We have a torch shock sensor whose metal body is live at welding voltage. Cover it with something flexible that a fitter can pull on and off by hand; heat and spatter come from below.

From the sensor's top face downward: a flange Ø94 × 10, then Ø80 to a V-groove at 25 (Ø75 at its bottom), then Ø78 down to 47, with a 4 mm chamfer round the lower edge. Below that a Ø36 nose sticks out and can tilt 6°. Above the flange lies a 3 mm insulating disc, also Ø94. A switch cap of 6 mm radius stands at (30, −30) from the axis, from 6 to 22 down, and stands 1.4 mm out past the flange. The mounting screws sit in Ø14 pockets in the underside, on Ø58, and must be covered too. A hard hood begins at 53 and moves up nearly 4 mm when the nose tilts. 800 a year.

Silicone stands the heat, insulates, and stretches enough to go on without fasteners, so the boot is moulded from liquid silicone.

Inside it follows the sensor, but 2 mm smaller in diameter: 92 on the 94 flange, a stretch of 2%. An inner bead snaps into the V-groove and keeps the boot from creeping down. It is only 2 mm smaller than the bore below it, so it strips off the core in one piece.

The top edge laps 2.5 mm over the insulating disc, which covers the live joint all round. The side walls are 3 mm as moulded, 1.8 mm round the switch cap, the bottom 2 mm. The bottom ends at 49, clear of the moving hood. A mouth of 44 mm would only meet the inner edges of the screw pockets, at 22 mm radius. On the sensor the stretch widens it by about 2 mm, so it would bare some 1 mm of each pocket. The mouth is therefore moulded at 40 mm: it opens to about 42, laps the pockets by 1 mm and leaves 3 mm round the nose for tilting; the soft lip gives if the nose touches it. A small pocket on the side takes the switch cap. Run up through the top edge, it would leave a slit there, 1.6 mm wide and 9 mm long, beside the disc and the live flange. So the pocket ends 5 mm below the sensor's top face (z = −198), 1 mm above the cap, and the 92 bore runs round unbroken above it. On the core the pocket is a knob that stands 2.6 mm out past this bore; the soft rim stretches over it, as it does over the cap when the boot is pulled on.

The part in FreeCAD (millimetres):

```python
"""Sensor boot. Z points up; z = 0 is the robot's J5 axis, and the sensor's top face lies at z = -193."""

import math
import FreeCAD as App
import Part
from FreeCAD import Vector

FLANGE_DROP = 190  # from the J5 axis down to the face of the robot's flange, under which the insulating disc lies


def spun(profile, centre=(0, 0)):
    """A body of revolution from corners (diameter, level), or (diameter, level, radius) where a square corner is rounded."""
    spots = [Vector(centre[0] + p[0] / 2, centre[1], p[1]) for p in profile]
    edges, start = [], spots[0]
    for k, p in enumerate(profile[1:], 1):
        spot = spots[k]
        if len(p) > 2:
            back = (spots[k - 1] - spot).normalize() * p[2]
            on = (spots[k + 1] - spot).normalize() * p[2]
            middle = spot + (back + on) * (1 - math.sqrt(0.5))
            edges.append(Part.LineSegment(start, spot + back).toShape())
            edges.append(Part.Arc(spot + back, middle, spot + on).toShape())
            start = spot + on
        else:
            edges.append(Part.LineSegment(start, spot).toShape())
            start = spot
    edges.append(Part.LineSegment(start, spots[0]).toShape())
    section = Part.Face(Part.Wire(edges))
    return section.revolve(Vector(centre[0], centre[1], 0), Vector(0, 0, 1), 360)


FLANGE_FACE = -FLANGE_DROP
INSULATION = 3  # between flange and shock sensor
SENSOR_FLANGE = (94, FLANGE_FACE - INSULATION - 10)  # diameter, lower face
SENSOR_BODY = (78, -240)
SENSOR_WAIST, SWITCH_CAP = -218, (30, -30, 6, -215)  # level of the sensor's V-groove; x, y, radius, lower end
CAP_POCKET_TOP = FLANGE_FACE - INSULATION - 5  # 1 above the switch cap; from here up the bore runs round unbroken
BOOT_WALL, BOOT_MOUTH, BOOT_STRETCH = 2, 40, 2  # a rubber boot covers the live sensor from the insulator to just above the hood; it is moulded so much under size, and its bead snaps into the V-groove


def boot_bodies():
    """The boot's outside, and its hollow."""
    (flange, step), (body, low), (x, y, r, cap), top, w = SENSOR_FLANGE, SENSOR_BODY, SWITCH_CAP, FLANGE_FACE - 0.5, BOOT_WALL
    outside = spun([(0, top), (flange + 2 * w, top), (flange + 2 * w, step - w, 2.5), (body + 2 + 2 * w, step - w, 1), (body + 2 + 2 * w, SENSOR_WAIST + 1), (body + 2 * w - 2, SENSOR_WAIST - 1),
                    (body + 2 * w, SENSOR_WAIST - 4), (body + 2 * w, low + 3), (body + 2 * w - 10, low - w), (0, low - w)])
    outside = outside.fuse(spun([(0, top), (2 * (r + w), top), (2 * (r + w), cap - w, 2), (0, cap - w)], (x, y))).removeSplitter()

    grips = ((flange, top), (flange, step), (body + 2, step), (body + 2, SENSOR_WAIST + 2), (body - 2, SENSOR_WAIST), (body, SENSOR_WAIST - 3), (body, low + 4), (body - 8, low))
    hollow = spun([(0, top), *[(d - BOOT_STRETCH, z) for d, z in grips], (BOOT_MOUTH, low), (BOOT_MOUTH, low - w), (0, low - w)])
    hollow = hollow.fuse(Part.makeCylinder(r + 0.2, CAP_POCKET_TOP - cap, Vector(x, y, cap))).removeSplitter()
    return outside, hollow


outside, hollow = boot_bodies()
boot = outside.cut(hollow).removeSplitter()

result = boot
Part.show(result)
```
